On a roller deck's open side, a bar rises 55 mm to hold boxes back, and near each end a 16 mm vertical rod guides it. This part carries one rod's guide bush, which hangs beneath it by a 56 × 28 mm flange with four M5 screws on 44 × 18 mm. Take as datum a point on the axis of the deck's outer rail, a 28 mm pipe. The rod stands 160 mm along the rail and 32 mm outboard. A second pipe runs parallel, 100 mm inboard and level with the rail. Standard saddles grip either pipe from below, with M6 screws 27 mm to each side of its axis. A pipe joint covers the rail from 105 to 145 mm and reaches 13 mm outboard. At one end of the bar, a strut's joint also covers the rail from 60 to 100 mm, but stays 1 mm below the pipes' tops. From 155 mm on, a post's joint covers the rail at both ends of the bar; it is round about the rail's axis, with a radius of 17.5 mm over its ribs. Boxes push the bar outward with 190 N, 99 mm above the pipes' tops. Eighty are needed yearly, half of them for the opposite hand.

The joint sits almost where the rod must be, and the post's joint begins 10 mm beyond it, so I clamp the plate short of both and reach past. Two saddles hold the head on the rail at ±45 mm. An arm runs outboard of the joint to the bush. Its inner edge lies 13 mm from the rail's axis: in plan line to line with the joint's shell, which is round and clears the edge by 2.4 mm. The post's joint reaches under the arm, and its ribs clear the edge by 1.6 mm.

The push tips the plate about the rail's axis, 14 mm below the pipes' tops, with 190 × 113 = 21.5 N·m. One pipe would have to resist that by friction, so a tail reaches back to a third saddle on the second pipe, which takes it as 215 N over 100 mm.

The arm is in torsion, with 190 × 99 = 18.8 N·m. At 38 × 6.35 mm it sees about 41 MPa of shear; in 3 mm plate it would be over 170 MPa and yield. So it is 6.35 mm S235, laser cut, drilled, tapped through and plated. The rod has a 20 mm hole, clear all round. Being flat, the plate turns over to serve the other end.

CAD program (FreeCAD, mm):

```python
"""Gate plate. Turned over, it fits the bar's other end.

x runs along the rail and y outboard; z = 0 is the underside, on the pipes' tops, 14 mm above the datum on the rail's axis.
"""

import FreeCAD as App
import Part
from FreeCAD import Vector

HEAVY = 6.35
CLEAR = {3: 3.4, 4: 4.5, 5: 5.5, 6: 6.6, 8: 9, 10: 11, 12: 13.5}
OUTER_Y, INNER_Y = 405, 305
SADDLE_W = 20
SADDLE_HOLE = 27
SADDLE_HALF = 36
STOP_Y = 32
STOP_SADDLE_X = 45
STOP_TAIL_W = 50
STOP_HOLE = 20
STOPPER = (64, 32, 120)
STOPPER_HOLES = (44, 18)
GATE_GUIDE_X = 350
GATE_PLATE_X = 190
SIDES = (-1, 1)


def grid(pitch):
    """Two or four places about the origin."""
    return sorted({(i * pitch[0] / 2, j * pitch[1] / 2) for i in SIDES for j in SIDES})


def stop_saddles():
    """Two on the outer rail and one on the second pipe, from the rail's axis."""
    return [*grid((2 * STOP_SADDLE_X, 0)), (0, INNER_Y - OUTER_Y)]


def hole(x, y, radius):
    """A cutter right through the plate."""
    return Part.makeCylinder(radius, HEAVY + 2, Vector(x, y, -1))


reach = GATE_GUIDE_X - GATE_PLATE_X

head, back, tail, half_w = STOP_SADDLE_X + SADDLE_W / 2 + 3, -SADDLE_HALF, INNER_Y - OUTER_Y - SADDLE_HALF, STOPPER[1] / 2 + 3
half = [(STOP_TAIL_W / 4, tail), (STOP_TAIL_W / 2 + 5, back), (head, back), (head, STOP_Y + half_w)]
tip = reach + STOPPER[0] / 2
arm = [(head, STOP_Y - half_w), (tip, STOP_Y - half_w), (tip, STOP_Y + half_w)] if reach else half[-1:]

outline = [Vector(x, y, 0) for x, y in [*half[:-1], *arm, *[(-x, y) for x, y in reversed(half)]]]
part = Part.Face(Part.makePolygon(outline + outline[:1])).extrude(Vector(0, 0, HEAVY))
corners = [e for e in part.Edges if abs(e.CenterOfMass.z - HEAVY / 2) < 1e-3]
part = part.makeFillet(6, corners)

holes = [hole(x, y + side * SADDLE_HOLE, 3) for x, y in stop_saddles() for side in SIDES]
holes.append(hole(reach, STOP_Y, STOP_HOLE / 2))
holes += [hole(reach + x, STOP_Y + y, CLEAR[5] / 2) for x, y in grid(STOPPER_HOLES)]

result = part.cut(holes)
Part.show(result)
```
